- Sits between the two stages of a small planetary gearbox: it is turned by three planets and drives three more.
- Datum: rear face of the first planets; Z runs toward the output.
- First planets: Z = 0 to 3 mm, bores 2.7, on radius 6. A fixed plate lies behind them at -0.2.
- Motor pinion: on the axis, also Z = 0 to 3. A moulding mark may stand 0.5 mm out of its front face.
- Second planets: Z = 4.6 to 7.6, on radius 6. The output disc begins at 7.8, and its studs reach back through these planets to 4.5.
- All planets: acetal, 20 teeth, module 0.4, 20 degree pressure angle, profile shift -0.25. They run in a fixed ring of 50 teeth, 19.2 across its tips.
- Load: 0.04 N m at stall; about 1,580 rpm free.
- The planets are dropped in blind, from behind.
- Greased and closed. 12,000 needed yearly.

Between two rows of planets there is 1.6 mm, so the disc is 1.2 thick with a gap of 0.2 to the planets on each side. Its play is less, 0.1 each way: its own studs stop it at the plate, and the output disc's studs stop it in front. It needs no bearing: the planets round it keep it centred.

The ring and planets leave one choice for the driving gear: 50 - 2 x 20 = 10 teeth. It is moulded in one piece with the disc and shifted by +0.25, which thickens such small teeth. At stall each mesh carries 0.04 / (3 x 0.002) = 6.7 N, roughly 23 MPa at the tooth root. Nylon takes that, and it runs well against acetal teeth and bores.

The last 0.3 mm of the teeth is pointed, so they find their gaps in blind assembly. Three 2.5 mm studs stand behind the disc and end 0.1 mm clear of the plate. A recess 0.5 deep in the back keeps the pinion's moulding mark from rubbing. The mould parts at the disc and needs no slides.

The model, in CadQuery:

```python
"""First carrier. Its z = 0 is the front face of the disc, at Z = 4.4 mm from the brief's datum; z runs the same way."""

import math
import cadquery as cq

CHAMFER = 0.3
MODULE, PRESSURE, SHIFT, BACKLASH = 0.4, 20, 0.25, 0.06
SUN = 10
PLANET = 20
PLANETS = 3
ORBIT = MODULE * (SUN + PLANET) / 2
GEAR_W, STUD_D, CARRIER_D, CARRIER_T, END_PLAY = 3, 2.5, 16, 1.2, 0.2
THRUST_PLAY = 0.1  # under each carrier's studs
RELIEF_D, RELIEF_H = 4.8, 0.5  # in the first carrier, over the pinion's gate mark
POINT_LOW, POINT_THIN = 0.6, 0.22  # teeth are pointed where they slide into mesh: lower by so many modules, thinner by so many mm


def polar(radius, angle):
    return radius * math.cos(math.radians(angle)), radius * math.sin(math.radians(angle))


def toothed(teeth, shift, outer, inner, thicker):
    """An involute outline with a tooth on +x. Tip and root stand so many modules off the shifted pitch circle."""
    pitch, angle = MODULE * teeth / 2, math.radians(PRESSURE)
    base, tip, root = pitch * math.cos(angle), pitch + MODULE * (shift + outer), pitch + MODULE * (shift - inner)

    def at(radius, way, tooth):
        roll = math.acos(min(base / radius, 1))
        half = (math.pi / 2 + 2 * shift * math.tan(angle)) / teeth + thicker / pitch / 2 + math.tan(angle) - angle - math.tan(roll) + roll
        return polar(radius, way * math.degrees(half) + 360 * tooth / teeth)

    middle = (base + tip) / 2
    outline = cq.Workplane("XY").moveTo(*at(root, -1, 0))
    for k in range(teeth):
        outline = (
            outline.lineTo(*at(base, -1, k))
            .threePointArc(at(middle, -1, k), at(tip, -1, k))
            .lineTo(*at(tip, 1, k))
            .threePointArc(at(middle, 1, k), at(base, 1, k))
            .lineTo(*at(root, 1, k))
        )
        if k < teeth - 1:
            outline = outline.lineTo(*at(root, -1, k + 1))
    return outline.close().val()


SUN_FORM = (SUN, SHIFT, 0.8, 1.15, -BACKLASH / 2)


def cog(form, width):
    """Teeth from z = 0 to that width, pointed at the top."""
    teeth, shift, outer, inner, thicker = form
    full = toothed(*form)
    point = toothed(teeth, shift, outer - POINT_LOW, inner, thicker - POINT_THIN)
    straight = cq.Solid.extrudeLinear(full, [], cq.Vector(0, 0, width - CHAMFER))
    pointed = cq.Solid.makeLoft(
        [full.translate(cq.Vector(0, 0, width - CHAMFER)), point.translate(cq.Vector(0, 0, width))], True
    )
    return cq.Workplane(obj=straight).union(cq.Workplane(obj=pointed))


def carrier_disc():
    """A disc under z = 0 with the three planet studs behind it."""
    return (
        cq.Workplane("XY")
        .circle(CARRIER_D / 2)
        .extrude(-CARRIER_T)
        .union(
            cq.Workplane("XY", origin=(0, 0, -CARRIER_T))
            .polarArray(ORBIT, 0, 360, PLANETS)
            .circle(STUD_D / 2)
            .extrude(-(GEAR_W + 2 * END_PLAY - THRUST_PLAY))
        )
        .faces("<Z")
        .edges()
        .chamfer(0.3)
    )


relief = cq.Solid.makeCone(RELIEF_D / 2, RELIEF_D / 2 - CHAMFER, RELIEF_H, pnt=cq.Vector(0, 0, -CARRIER_T))

result = carrier_disc().union(cog(SUN_FORM, GEAR_W + END_PLAY)).cut(cq.Workplane(obj=relief))
```
